- The handle by which a nurse aims an infrared camera on a boom: up, down, round and in tilt.
- It hangs under a flat aluminium plate, 112 x 60 mm and 12 mm thick, which can be drilled within 12 mm of the grip's axis and is screwed through from above.
- The plate's underside is 65 mm below the camera's tilt axis.
- Tilting the camera up takes up to 11.4 N m, or about 70 N from a hand 100 mm below the plate.
- One gloved hand, left or right, from in front or from below.
- Wiped with disinfectant many times a day; no crevices and no sharp end.
- 150 a year.

A smooth bent bar with a round end is awkward to machine, and 150 a year do not pay for a mould. PA12 printed from powder needs no tool; smoothed and painted, it wipes clean.

The grip is 30 mm thick, a full hold for a gloved hand. It drops straight for 48 mm. It then bends forward by 25° on a 110 mm radius, into a 78 mm tail with a half-round end. In all it hangs about 180 mm down. The round section suits either hand.

Two holes, 7 mm wide and 16 mm deep, take threaded inserts for the screws from above. They sit 15 mm apart, so the grip cannot turn on the plate. The hand's 70 N at 100 mm gives 7 N m at the root. Even with both holes taken out of the section that is about 3 MPa, small for PA12.

CAD program (build123d, mm):

```python
"""Grip."""

import math
from build123d import *

GRIP_D = 30
GRIP_DROP = 48
GRIP_BEND = 25
GRIP_BEND_R = 110
GRIP_TAIL = 78
GRIP_SCREWS = [(0, -7.5), (0, 7.5)]
UP, DOWN = (Align.CENTER, Align.CENTER, Align.MIN), (Align.CENTER, Align.CENTER, Align.MAX)


def sin(angle):
    return math.sin(math.radians(angle))


def cos(angle):
    return math.cos(math.radians(angle))


def drill(d, depth):
    Cylinder(d / 2, depth, align=DOWN, mode=Mode.SUBTRACT)


knee = (GRIP_BEND_R * (1 - cos(GRIP_BEND)), -GRIP_DROP - GRIP_BEND_R * sin(GRIP_BEND))
with BuildPart() as grip:
    with BuildLine(Plane.YZ):
        Line((0, 0), (0, -GRIP_DROP))
        RadiusArc((0, -GRIP_DROP), knee, -GRIP_BEND_R)
        Line(knee, (knee[0] + GRIP_TAIL * sin(GRIP_BEND), knee[1] - GRIP_TAIL * cos(GRIP_BEND)))
    with BuildSketch():
        Circle(GRIP_D / 2)
    sweep()
    with Locations(Plane(grip.faces().filter_by(GeomType.PLANE).sort_by(Axis.Z)[0])):
        Sphere(GRIP_D / 2, 0, 90, align=UP)
    with Locations(*GRIP_SCREWS):
        drill(7, 16)

result = grip.part
```
